We need a carrier for the electronics in a drone's tail, 500 a year.

Datum: the middle of a screw row on the rear beam's top face. Screws are at 25 and 75 mm either side. The face slopes up rearward by 8.5 degrees and ends 17 mm behind. Everything else sits level, about 6 mm above the datum.

Fixing points, as sideways / rearward in mm:
- circuit board: ±89 / 61 and 97
- bus-bar box: 111 right / 44 and 112 left / 58
- cover: ±118 / 84 and ±150 / 53
- four stays from the beam, whose tops lie 2 mm lower: ±53 and ±133 / 93

The board stands on M3 press-in stand-offs, which need 4.2 mm holes. All other screws are M4 or 4.2 mm thread-forming ones.

A radar 104 mm wide has its upright back 112 mm behind, with M4 screws at ±37, 71 and 160 mm below. Struts hold the lower pair.

The load is about 1.5 kg, and a hand may lean on the cover with 100 N. The rotors shake at up to 46.7 Hz. The cover leaves 180 mm each side. Hinge castings lie on the beam from 98 mm out on each side; they are 7.5 mm high and reach 21 mm behind the datum.

All these points lie in three planes: the sloping beam, a level deck and an upright back. One sheet with two bends gives all three, and 500 a year doesn't call for press tools. It is 2 mm 5052-H32 aluminium, laser cut and bent by 8.5 and 90 degrees with a 2.5 mm inside radius.

The front flange is 184 mm wide, which clears the hinge castings by 6 mm each side, and takes the four beam screws. The deck widens to 320 mm, to reach the outer cover screws and stays. The radar's tab is only 90 mm wide, narrower than the radar, but its lower end shows. Its full width ends 13 mm below the lower screws, where the radar ends at 9 mm, with a tongue 14 mm wide and 15 mm long below that. Nothing is fixed to the tongue, so it should be left off.

A 2 mm deck on one screw row would nod. The stays meet it 93 mm back, near its rear edge, and make triangles with the beam. The lowest vibration is estimated at 51 Hz. That is a thin margin over 46.7 Hz, so it has to be measured.

CAD program (CadQuery, mm):

```python
"""Tail tray. The brief's datum lies at x = 0, y = 282, z = 624; x points left, y rearward and z up."""

from math import radians, tan
import cadquery as cq

CLEAR = {3: 3.4, 4: 4.5, 5: 5.5, 6: 6.6, 8: 9}  # clearance holes of metric screws
SIDES = (1, -1)
FRAME_Z, FRAME_PITCH = 549, 8.5
RAIL_W = 35
RAIL_H = 65
BEAM_Y = 290
RAIL_TOP = RAIL_H / 2
RAIL_END = BEAM_Y + RAIL_W / 2
TRAY_SCREWS = (-75, -25, 25, 75)
STAY_XS = (53, 133)
STAY_Y = 375
STRUT_X, STRUT_Z = 37, 464  # struts from the rear beam to the radar's lower screws
TRAY_T = 2
TAIL_POSTS = [(118, 366), (150, 335)]
RADAR_Y = (394, 424)
TRAY_R = 2.5
TRAY_HALF = 92
POWER_BOARD_Y = 361
POWER_BOARD_HOLES = (89, 18)
BUS_Y = 323
BUS_EARS = [(-111, 3), (112, 17)]
RADAR_SCREWS = [(x, z) for x in (-STRUT_X, STRUT_X) for z in (STRUT_Z, 553)]

FRAME = cq.Location((0, 0, FRAME_Z), (1, 0, 0), FRAME_PITCH)


def on_frame(y, z):
    """The (y, z) of a point given in the frame's coordinates."""
    return (FRAME * cq.Location((0, y, z))).toTuple()[0][1:]


# underside of this tray, which lies on the rear beam
TAIL_FOOT = [
    on_frame(BEAM_Y - RAIL_W / 2, RAIL_TOP),
    on_frame(RAIL_END + 8 - TRAY_T * tan(radians(FRAME_PITCH / 2)), RAIL_TOP),
]
TAIL_DECK = TAIL_FOOT[1][1]
TAIL_PATH = [*TAIL_FOOT, (RADAR_Y[0] - TRAY_T, TAIL_DECK), (RADAR_Y[0] - TRAY_T, 436)]
TAIL_TOP = [
    on_frame(BEAM_Y - RAIL_W / 2, RAIL_TOP + TRAY_T),
    on_frame(RAIL_END + 8, RAIL_TOP + TRAY_T),
    (RADAR_Y[0], TAIL_DECK + TRAY_T),
    (RADAR_Y[0], 436),
]

TAIL_TRAY = [(TRAY_HALF, 250, 0), (TRAY_HALF, 312, 3), (160, 314, 6), (160, 384, 8), (45, 384, 3), (45, 400, 0)]
TAIL_TAB = (7, 451)

# folded sheet
tray = cq.Workplane("YZ").polyline(TAIL_PATH + TAIL_TOP[::-1]).close().extrude(170, both=True)
for path, radius in ((TAIL_PATH, TRAY_R), (TAIL_TOP, TRAY_R + TRAY_T)):
    for y, z in path[1:3]:
        tray = tray.edges(cq.selectors.NearestToPointSelector((0, y, z))).fillet(radius)

# outline from above
outline = TAIL_TRAY + [(-x, y, r) for x, y, r in TAIL_TRAY[::-1]]
blank = cq.Workplane("XY", origin=(0, 0, 420)).polyline([(x, y) for x, y, r in outline]).close().extrude(230)
for x, y, r in outline:
    if r:
        blank = blank.edges(cq.selectors.NearestToPointSelector((x, y, 535))).fillet(r)
tray = tray.intersect(blank)

# notches beside the tab
half, top = TAIL_TAB
notch = (
    cq.Workplane("XY")
    .box(50 - half, 20, top - 430, centered=False)
    .translate((half, 380, 430))
    .edges("|Y and <X and >Z")
    .fillet(2)
)
tray = tray.cut(notch).cut(notch.mirror("YZ"))

# screw holes
beam_holes = (
    cq.Workplane(cq.Plane(FRAME))
    .workplane(offset=RAIL_TOP)
    .pushPoints([(x, BEAM_Y) for x in TRAY_SCREWS])
    .circle(CLEAR[4] / 2)
    .extrude(TRAY_T)
)
deck = cq.Workplane("XY", origin=(0, 0, TAIL_DECK))
deck_screws = [
    *((side * x, y) for x, y in TAIL_POSTS for side in SIDES),
    *((x, BUS_Y + y) for x, y in BUS_EARS),
    *((side * x, STAY_Y) for x in STAY_XS for side in SIDES),
]
deck_holes = deck.pushPoints(deck_screws).circle(CLEAR[4] / 2).extrude(TRAY_T)
power_x, power_y = POWER_BOARD_HOLES
power_holes = (
    deck.center(0, POWER_BOARD_Y)
    .rarray(2 * power_x, 2 * power_y, 2, 2)
    .circle(4.2 / 2)
    .extrude(TRAY_T)
)
radar_holes = (
    cq.Workplane("XZ", origin=(0, RADAR_Y[0], 0))
    .pushPoints(RADAR_SCREWS)
    .circle(CLEAR[4] / 2)
    .extrude(TRAY_T)
)
tray = tray.cut(beam_holes).cut(deck_holes).cut(power_holes).cut(radar_holes)

result = tray
```
